A robot's camera mast has a square middle tube that an electric cylinder pushes up. Two ropes then lift a round outer tube twice as far. A part is needed at the top of the middle tube. 60 a year.

Heights are from the middle tube's top end; x and y are across the mast.
- Middle tube: 84 square inside, with screw holes for M4 on its ±x sides, 8 below the end.
- Cylinder rod: 25 across, on the axis, ending 15 below, with an M10 thread. It pushes with up to 2,000 N.
- Outer tube: 135 bore. It slides past and must be guided.
- Ropes: 2 mm, rising at y = ±24 inside the middle tube and going down at y = ±56 outside it, 500 N each.
- Rope sheaves: 36 x 8, hub 10.6 long, on 8 mm pins 40 long.
- Room above: 55.

Rod, ropes and both tubes meet here, so I mill one block of 6061 and anodise it for the sliding.

A plug, 83.6 mm square and 15 deep, drops into the middle tube and rests on the rod's end. An M10 screw down the centre, its head in an 18 mm recess, ties the two together. M4 threads in the plug's sides take the tube's screws.

Above the tube the block is 134.4 mm across, which gives 0.3 mm of greased play each side in the outer tube. It is 45 mm high, but above the first 10 mm I cut away the four corners. The cross that remains still reaches the tube in four directions.

The sheaves sit at y = ±40, 27 above the tube's end, so each rope comes up inside the square tube and goes down outside it. Their slots are 11 mm wide and cut right through, so the ropes can pass. Each pin slips into an 8 mm hole, and an M6 set screw from above holds it.

The model, in OpenSCAD:

```openscad
// Sheave block; z = 730 is the middle tube's top end. Guides the outer tube, takes the cylinder's rod and carries both rope sheaves; their plain pins slip through reamed holes and bearings, and a set screw holds each.

$fn = 96;
eps = 0.01;

RIGHT = -1;
LEFT = 1;
SIDES = [RIGHT, LEFT];
PITCH_M4 = 0.7;
CLEAR_M10 = 11;
MIDDLE_TUBE = [90, 165, 730];
TUBE_WALL = 3;
MAST_D = 140;
MAST_WALL = 2.5;
GUIDE_PLAY = 0.3;
SHEAVE_Y = 40;
SHEAVE_Z = 757;
SHEAVE_TOP = SHEAVE_Z + 18;
top = MIDDLE_TUBE[2];

module rounded(size, r) {
    offset(r) offset(delta = -r) square(size, center = true);
}

module slot(a, b, width) {
    hull() for (p = [a, b]) translate(p) circle(d = width);
}

module slab(z0, z1) {
    translate([0, 0, z0]) linear_extrude(z1 - z0) children();
}

module rod(d, z0, z1) {
    translate([0, 0, z0]) cylinder(d = d, h = z1 - z0);
}

// Blind thread from the face at z = 0, downward, drilled two pitches deeper.
module tapped(d, pitch, depth) {
    rod(d, -depth, eps);
    rod(d - pitch, -depth - 2 * pitch, eps);
}

difference() {
    union() {
        rod(MAST_D - 2 * MAST_WALL - 2 * GUIDE_PLAY, top, SHEAVE_TOP, $fn = 360);
        slab(top - 15, top + eps)
            rounded(MIDDLE_TUBE[0] - 2 * TUBE_WALL - 0.4, TUBE_WALL + 0.5);
    }

    slab(top + 10, SHEAVE_TOP + eps)
        for (a = SIDES, b = SIDES)
            translate([a * 55, b * 59]) rounded([70, 62], 7);

    slab(top - 15 - eps, SHEAVE_TOP + eps)
        for (s = SIDES) slot([0, s * 21], [0, s * 90], 11);

    rod(CLEAR_M10, top - 15 - eps, SHEAVE_TOP + eps);
    rod(18, top + 10, SHEAVE_TOP + eps);

    for (s = SIDES) {
        translate([0, s * SHEAVE_Y, SHEAVE_Z]) rotate([0, 90, 0])
            rod(8, -20 - eps, 20 + eps);
        translate([12.5, s * SHEAVE_Y, 0])
            rod(6, SHEAVE_Z, SHEAVE_TOP + eps);
        translate([s * (MIDDLE_TUBE[0] / 2 - TUBE_WALL), 0, top - 8]) rotate([0, s * 90, 0])
            tapped(4, PITCH_M4, 12);
    }
}
```
